This piece closes the ball chamber of a water valve and carries one of its two pipe ends. Distances in mm run outward along the pipe from the ball's centre.

- Screws into a female M39 × 1 thread running from 18 in to 8; stops against the housing's 43.4 end face at 18. The thread is locked with resin.
- Clears a 37.5 ball, which may move 0.2 towards it.
- Holds a seat: 31.08 press rim at 12, 30 heel standing at 15.6. The seat's lip, inside the heel, must bend back 0.3 and then be caught.
- Takes a G1 pipe with at least 12 of thread, and a spanner; ends within 38.
- 25 bar in service, 37.5 on test, water to 90 °C, damp air.
- 200,000 a year, on two-die presses.

Everything here is round or hexagonal about one axis, so the cap is hot forged along that axis in CW617N brass, with the dies parting at the flange. It is blasted, nickel plated, then turned. The hexagon gets only 1° of draft, so a spanner still bears on its flats.

The seat pocket, the flange's shoulder and the male thread are cut in one chucking, because together they set how hard the seat presses the ball. A relief 2 mm wide and 37.5 mm across lets the flange seat fully.

At 9 mm from the centre the ball is 32.9 mm across, so the spigot's mouth is 34 mm and narrows to the 31 mm pocket. The pocket's floor is dished by 8°, which leaves 0.35 mm behind the lip at the 25 mm throat.

The port has 14 mm of thread. The wall over it is 1.9 mm at the flats near the end: 3.75 × 33.25 / (2 × 1.88) = 33 MPa on test.

The model, in FreeCAD:

```python
"""End cap."""

from math import acos, cos, degrees, radians, sin, tan

import FreeCAD as App
import Part
from FreeCAD import Vector

G1_D = 33.249
G1_CORE = 30.5
PORT_THREAD, PORT_DEPTH, MOUTH_D, THROAT_D = 14, 15.7, 33.8, 25
HEX_AF, HEX_D, HEX_BLEND, FACE_D, END_CHAMFER = 37, 41, 3, 37.6, 1.2
JOINT = 18
JOINT_D = 39
EDGE = 0.3
CAP_END = 34
CAP_DRAFT = 1  # small, so that a spanner bears on the flats
FLANGE_D, FLANGE_RIM, FLANGE_CONE = 43.6, 2.5, 2
SPIGOT_END, SPIGOT_MOUTH, RELIEF_D, RELIEF_W = 9, 34, 37.5, 2
POCKET_D, POCKET_START = 31, 11.5  # pocket depths, seat thickness and ball hold +-0.05
POCKET_DISH = 8  # degrees by which the floor falls away behind the seat's lip
SEAT_BACK = 15.6
SEAT_HEEL_D = 30


def slope(angle):
    return tan(radians(angle))


def pocket_floor(d):
    """Where the dished floor of a seat pocket lies at the diameter d."""
    return SEAT_BACK + (SEAT_HEEL_D - d) / 2 * slope(POCKET_DISH)


def waterway(end):
    """Half section of a seat pocket, the throat behind it and the G1 port that opens at end."""
    floor, thread = end - PORT_DEPTH, end - PORT_THREAD
    return [(POCKET_START, POCKET_D / 2), (pocket_floor(POCKET_D), POCKET_D / 2), (pocket_floor(THROAT_D), THROAT_D / 2),
            (floor - EDGE, THROAT_D / 2), (floor, THROAT_D / 2 + EDGE), (floor, G1_CORE / 2), (thread, G1_CORE / 2),
            (thread, G1_D / 2), (end - (MOUTH_D - G1_D) / 2, G1_D / 2), (end, MOUTH_D / 2), (end, 0)]


def polar(x, r, angle):
    """Point at x, at the radius r and the angle about the X axis."""
    return Vector(x, r * cos(radians(angle)), r * sin(radians(angle)))


def hexagon(x, growth, blend):
    """Section of a spanner hexagon with blunt, blended corners."""
    # The blends are centred at the radius r, half a flat's angle to either side of its middle
    r = HEX_D / 2 + growth - blend
    half = degrees(acos((HEX_AF / 2 + growth - blend) / r))
    edges = []
    for flat in range(0, 360, 60):
        left, right, following = flat - half, flat + half, flat + 60 - half
        c1, c2, c3 = polar(x, r, left), polar(x, r, right), polar(x, r, following)
        out = polar(0, blend, flat)
        edges += [
            Part.LineSegment(c1 + out, c2 + out).toShape(),
            Part.Arc(c2 + out, c2 + polar(0, blend, flat + half / 2), c2 + polar(0, blend, right)).toShape(),
            Part.Arc(polar(x, r + blend, right), polar(x, r + blend, flat + 30),
                     polar(x, r + blend, following)).toShape(),
            Part.Arc(c3 + polar(0, blend, following), c3 + polar(0, blend, following + half / 2),
                     c3 + polar(0, blend, flat + 60)).toShape(),
        ]
    return Part.Wire(edges)


def end_chamfer(end):
    """Half section of the cut that takes the corners off a hexagon's end."""
    clear = FACE_D / 2 + (HEX_D - FACE_D)
    return [(end, FACE_D / 2), (end, clear), (end - 2 * END_CHAMFER, clear)]


def turned(points):
    """Solid of a half section revolved about the X axis."""
    outline = Part.makePolygon([Vector(x, r, 0) for x, r in points + points[:1]])
    return Part.Face(outline).revolve(Vector(0, 0, 0), Vector(1, 0, 0), 360)


def cap_outside():
    """Flange and hexagon of the end cap."""
    rim = JOINT + FLANGE_RIM
    flange = turned([(JOINT, 0), (rim + FLANGE_CONE, 0), (rim + FLANGE_CONE, MOUTH_D / 2), (rim, FLANGE_D / 2),
                     (JOINT, FLANGE_D / 2)])
    growth = (CAP_END - rim) * slope(CAP_DRAFT)
    spanner_hex = Part.makeLoft(
        [hexagon(rim, growth, HEX_BLEND), hexagon(CAP_END, 0, HEX_BLEND - growth)], True, True
    )
    outside = flange.fuse(spanner_hex).removeSplitter()
    root = [e for e in outside.Edges
            if not isinstance(e.Curve, (Part.Line, Part.LineSegment))
            and rim + 0.1 < e.CenterOfMass.x < rim + FLANGE_CONE]
    return outside.makeFillet(0.8, root)


# Threaded spigot with its relief
lead = (JOINT_D - RELIEF_D) / 2
spigot = turned([(SPIGOT_END, 0), (JOINT, 0), (JOINT, RELIEF_D / 2), (JOINT - RELIEF_W, RELIEF_D / 2),
                 (JOINT - RELIEF_W, JOINT_D / 2), (SPIGOT_END + lead, JOINT_D / 2), (SPIGOT_END, RELIEF_D / 2)])

cap = (
    cap_outside()
    .fuse(spigot)
    .cut(turned([(SPIGOT_END, 0), (SPIGOT_END, SPIGOT_MOUTH / 2), *waterway(CAP_END)]))
    .cut(turned(end_chamfer(CAP_END)))
    .removeSplitter()
)

result = cap
Part.show(result)
```
